- Job: the rotating forearm of a six-axis arm. It carries the wrist, and two coaxial drives run through it.
- Datum: the wrist's joint face, measured rearward along the roll axis (mm).
- Wrist housing at 0: four M10 threads at ±78 across and ±55 high; 6 mm dowels at (45, -72) and (-45, 72).
- Two gears, 82 across, centred ±69 across, reach 39 deep behind that face.
- Taper roller bearings 90 × 140 × 32 at 448–480 and 503–535; lip seal 120 × 150 × 12 at 436–448.
- A drive wheel bolts to the rear end at 536, with a 55 spigot 3.7 long and eight M8 screws on a 73 circle.
- Inside, a 40 mm tube turns in bearings 35 × 55 × 10 at 42–52 and 522–532, with seals 38 × 50 × 7 inboard of them.
- Load: 60 kg centred 490 in front of the face, a 25 kg wrist centred 170 in front, and 350 N·m of roll torque.
- Oil at both ends, dry between; coolant outside.
- 1,500 a year.

Bending peaks at the front roller bearing: 60 × 9.81 × 0.95 + 25 × 9.81 × 0.63 ≈ 715 N·m. On a journal 90 outside and 46 inside that is only about 11 MPa, so stiffness decides. Ductile iron is stiff, casts hollow, and can itself carry the bearings and, once ground, the seal, so no steel journal has to be joined on.

It is sand cast round one core. Between the ends it is an eight-sided tube with walls of 7 to 8 mm, growing from 108 to 122 mm across toward the bearings, where the moment is larger. The front opens into a bell with a pocket 42 mm deep for the gears. The wrist's screws pass through 48 mm of bell from behind, and notches milled round their heads let a key in.

The walls of sand-cast iron can scatter by a millimetre or more, and two spots have little to spare. The bell keeps its full width of 236 mm to 48 mm behind the face, past the pocket's floor, and so has 5 mm of wall beside each gear; if it were 2 mm narrower a side at that floor, 3 mm would be left. The eight-sided outside runs on 10 mm into the neck, which begins 385 mm behind the face, and so the tube's corners keep at least 7 mm; if it stopped where the neck begins, they would fall to just under 4 mm.

The front tube bearing's seat is 1 mm deeper than the bearing, so that the rear one alone locates the tube. An M8 plug in the dry middle shows whether a seal leaks.

The part in FreeCAD (millimetres):

```python
"""Forearm. x runs rearward along the roll axis, y across and z up; the wrist's joint face, the brief's datum, lies at x = -770."""

import math
import FreeCAD as App
import Part
from FreeCAD import Vector

X, Y, Z = Vector(1, 0, 0), Vector(0, 1, 0), Vector(0, 0, 1)
PITCH = {8: 1.25}  # ISO 261
TAP_DRILL = {8: 6.8}
CLEARANCE = {10: 11}  # ISO 273


def facing(at, way):
    """A placement at a point, its z along way (parallel to an axis) and its x along X (along Y, if it looks along X)."""
    across = Y if abs(way.x) > 0.9 else X
    return App.Placement(Vector(at), App.Rotation(across, way.cross(across), way, "ZXY"))


def ring(at, way, circle, count, first=0):
    """Points on a bolt circle."""
    place = facing(at, way)
    angles = [math.radians(first + k * 360 / count) for k in range(count)]
    return [place.multVec(Vector(circle / 2 * math.cos(a), circle / 2 * math.sin(a), 0)) for a in angles]


DRAFT = 1.5
SLOPE = math.tan(math.radians(DRAFT))
STOCK = 3  # on the machined faces of castings
TIGHT = 0.01  # mean interference of bearing rings: k5 on shafts, M7 in housings; shoulders, spacers and circlips take the thrust
NECK_X = -334
BELL_X, JOURNAL_END_X = -770, -234
BELL = (118, 86, 42, 68, 42)  # half width, half height, half the side flat, half the top flat, corner radius
# The bell keeps its full width past the floor of the gears' pocket, and the tube's outside ends within the neck; else the walls there would be thin
BELL_ROWS = [(BELL_X - 5, *BELL), (-734, *BELL), (-722, 118, 80, 38, 64, 38), (-702, 64, 58, 24, 30, 16), (-690, 54, 54, 23, 23, 10)]
TUBE_ROWS = [BELL_ROWS[-1], (-375, 61, 61, 26, 26, 10)]
SUN_R, SIDE_WHEEL_R = 2 * 30 / 2, 2 * 39 / 2
SIDE_Y = SUN_R + SIDE_WHEEL_R
DRIVE_TUBE_SEAL = (38, 50, 7)
TUBE_SEATS = (-718, -248)  # the shoulders of the drive tube's bearings
TUBE_FLOAT = 1
FOREARM_SEATS = (TUBE_SEATS[0] + TUBE_FLOAT, TUBE_SEATS[1])
FOREARM_WHEEL_BOLTS = ring((JOURNAL_END_X, 0, 0), X, 73, 8, 22.5)
FOREARM_WHEEL_DEPTH = math.ceil(30 - 14 + 1.5 * PITCH[8])
FOREARM_PLUG = [(-354, -84, 0)]  # the forearm is dry; oil behind this plug tells of a worn seal
WRIST_GRIP = 48
WRIST_BOLTS = [(BELL_X + WRIST_GRIP, y, z) for y in (-78, 78) for z in (-55, 55)]
BELL_NOTCH = (BELL_X + WRIST_GRIP, 68, 39)  # where the notch round each screw's head begins in x, y and z
WRIST_DOWELS = [(BELL_X, 45, -72), (BELL_X, -45, 72)]


def belt(circles, inset=0):
    """The outline round circles (u, v, radius), counter-clockwise; a negative radius is a hollow."""
    rounds = [(Vector(u, v, 0), r - inset) for u, v, r in circles]
    normals = []
    for (a, ra), (b, rb) in zip(rounds, rounds[1:] + rounds):
        along, lean = (b - a).normalize(), (ra - rb) / (b - a).Length
        normals.append(along * lean + along.cross(Z) * math.sqrt(1 - lean * lean))
    edges = []
    for k, ((a, ra), (b, rb)) in enumerate(zip(rounds, rounds[1:] + rounds)):
        before, after = normals[k - 1], normals[k]
        turn = math.degrees(math.atan2(before.cross(after).z, before.dot(after))) % math.copysign(360, ra)
        middle = App.Rotation(Z, turn / 2).multVec(before)
        edges.append(Part.Arc(a + before * ra, a + middle * ra, a + after * ra).toShape())
        edges.append(Part.LineSegment(a + after * ra, b + after * rb).toShape())
    return Part.Wire(edges)


def rounded(corners):
    """The circles that round a polygon's corners (u, v, radius)."""
    if sum(a[0] * b[1] - b[0] * a[1] for a, b in zip(corners, corners[1:] + corners)) < 0:
        corners = corners[::-1]
    points, circles = [Vector(u, v, 0) for u, v, _ in corners], []
    for before, here, after, (_, _, r) in zip(points[-1:] + points, points, points[1:] + points, corners):
        a, b = (before - here).normalize(), (after - here).normalize()
        centre = here + (a + b) * (r / abs(a.cross(b).z))
        circles.append((centre.x, centre.y, math.copysign(r, b.cross(a).z)))
    return circles


def oblong(u0, u1, v0, v1, r):
    return rounded([(u0, v0, r), (u1, v0, r), (u1, v1, r), (u0, v1, r)])


def sketch(circles, place):
    return Part.Face(belt(circles).transformed(place.toMatrix()))


def lump(circles, low, high, edges=(0, 0)):
    """A drafted prism from z = low to high, widest toward the parting at z = 0, its two rims rounded."""
    widest = min(max(0, low), high)
    wires = [belt(circles, abs(h - widest) * SLOPE).translated(Vector(0, 0, h)) for h in sorted({low, widest, high})]
    solid = Part.makeLoft(wires, True, True)
    for r, end in zip(edges, (0, -1)):
        if r:
            rim = sorted(solid.Faces, key=lambda f: f.CenterOfMass.z)[end]
            solid = solid.makeFillet(r, rim.Edges)
    return solid


def spun(profile, at=(0, 0, 0), way=Z):
    """A solid of revolution about way through at, from (radius, height) or (radius, height, fillet)."""
    points, bends = [Vector(p[0], 0, p[1]) for p in profile], []
    for before, here, after, p in zip(points[-1:] + points, points, points[1:] + points, profile):
        if len(p) == 3:
            r = p[2]
            a, b = (before - here).normalize(), (after - here).normalize()
            reach = r / a.cross(b).Length
            centre, tangent = here + (a + b) * reach, reach * (1 + a.dot(b))
            bends.append((here + a * tangent, centre + (here - centre).normalize() * r, here + b * tangent))
        else:
            bends.append((here,))
    edges = []
    for bend, following in zip(bends, bends[1:] + bends):
        if len(bend) == 3:
            edges.append(Part.Arc(*bend).toShape())
        edges.append(Part.LineSegment(bend[-1], following[0]).toShape())
    solid = Part.Face(Part.Wire(edges)).revolve(Vector(0, 0, 0), Z, 360)
    return solid.transformed(facing(at, way).toMatrix())


def octagon(x, w, h, side, top, r, inset=0, slope=SLOPE):
    """A rounded eight-sided section across x; its flanks are drafted from z = 0."""
    half = [(top, -h, r), (w - side * slope, -side, r), (w, 0, 100 * SLOPE / slope), (w - side * slope, side, r), (top, h, r)]
    outline = belt(rounded(half + [(-u, -v, r) for u, v, r in half]), inset)
    return outline.transformed(facing((x, 0, 0), X).toMatrix())


def seat_room(at, out, d, depth, lead=0.8):
    """A round seat with a lead-in, from its mouth at a point."""
    return spun([(0, -depth), (d / 2, -depth), (d / 2, -lead), (d / 2 + lead, 0), (0, 0)], at, out)


def holes(points, out, d, depth, pilot_d=0, pilot_depth=0):
    """Like holes with their mouths at points, looking toward out. Those without a pilot go through."""
    r, pilot = d / 2, pilot_d / 2
    if pilot:
        floor = [(0, -pilot_depth - 0.6 * pilot), (pilot, -pilot_depth), (pilot, -depth), (r, -depth)]
    else:
        floor = [(0, -depth - 1), (r, -depth - 1)]
    return [spun([*floor, (r, 1), (0, 1)], p, out) for p in points]


def forearm_skin():
    body = Part.makeLoft([octagon(*row, slope=2 * SLOPE if row in BELL_ROWS[2:4] else SLOPE) for row in BELL_ROWS + TUBE_ROWS[1:]], True, True)
    top = lump(oblong(BELL_X - 20, -730, -36, 36, 5), 70, BELL[1] + 4, edges=(0, 2))
    neck = spun([(0, -404), (52, -404), (64, -380, 30), (82, -364, 20), (87, NECK_X + 2), (60 + STOCK, NECK_X + 3), (60 + STOCK, -320),
                 (45 + STOCK, -319), (45 + STOCK, JOURNAL_END_X + 2), (0, JOURNAL_END_X + 3.5)], way=X)
    mark = lump(oblong(-355, -342, -76, -60, 3), -62, -20, edges=(2, 0))  # carries the zero mark of axis 4
    sides = [lump(oblong(-456, -388, s * 52, s * 63.5, 4), -26, 26, edges=(2, 2)) for s in (1, -1)]
    return body.multiFuse([top, neck, mark, *sides]).removeSplitter()


BELL_POCKET, BELL_FLOOR_X = [(SIDE_Y, 0, 44), (0, 30, 42), (-SIDE_Y, 0, 44), (0, -30, 42)], TUBE_SEATS[0] - 10
FOREARM_CORE_D = 46


def forearm_core():
    bore = Part.makeCylinder(FOREARM_CORE_D / 2, 545, Vector(BELL_FLOOR_X - 5, 0, 0), X)
    tube = Part.makeLoft([octagon(*row, 7) for row in (TUBE_ROWS[0], (-350, *TUBE_ROWS[1][1:]))], True, True)
    pocket = sketch(BELL_POCKET, facing((BELL_FLOOR_X, 0, 0), X)).extrude(X * -90)
    return bore.multiFuse([tube, pocket]).removeSplitter()


SLIP = 0.02  # the play of outer rings that stand still under their load and are pushed in by hand: G6
BELL_BORE = 55 + SLIP
FOREARM_BORE = 55 - TIGHT


def corner_pockets(x0, y0, z0, x1):
    """Four pockets, milled in from both sides."""
    return [sketch(oblong(x0, x1, v * z0, v * 110, 7), facing((0, s * y0, 0), Y * -1)).extrude(Y * (s * 60)) for s in (1, -1) for v in (1, -1)]


d, end, step = 90 + 2 * TIGHT, JOURNAL_END_X, NECK_X + 12
track, shoulder = 120, NECK_X - 1
part = forearm_skin().cut(forearm_core())
part = part.cut(Part.makeBox(50, 300, 300, Vector(BELL_X - 50, -150, -150)))
part = part.cut(spun([(0, end), (d / 2 - 1, end), (d / 2, end - 1), (d / 2, step), (track / 2 - 1, step), (track / 2, step - 1), (track / 2, shoulder),
                      (100, shoulder), (100, 0), (0, 0)], way=X))
part = part.cut(seat_room((end, 0, 0), X, FOREARM_BORE, end - FOREARM_SEATS[1]))
part = part.cut(seat_room((BELL_FLOOR_X, 0, 0), X * -1, BELL_BORE, FOREARM_SEATS[0] - BELL_FLOOR_X))
for x, out in zip(FOREARM_SEATS, (X * -1, X)):
    part = part.cut(seat_room((x, 0, 0), out, DRIVE_TUBE_SEAL[1], DRIVE_TUBE_SEAL[2] + 1, 0.5))
part = part.cut(corner_pockets(*BELL_NOTCH, BELL_NOTCH[0] + 30))
part = part.cut([
    *holes(FOREARM_WHEEL_BOLTS, X, 8, FOREARM_WHEEL_DEPTH, TAP_DRILL[8], FOREARM_WHEEL_DEPTH + 2 * PITCH[8]),
    *holes(WRIST_BOLTS, X, CLEARANCE[10], WRIST_GRIP),
    *holes(WRIST_DOWELS, X * -1, 6, 9, 6 - 0.2, 9 + 1),
    *holes(FOREARM_PLUG, Y * -1, 8, 32),
])

result = part
Part.show(result)
```
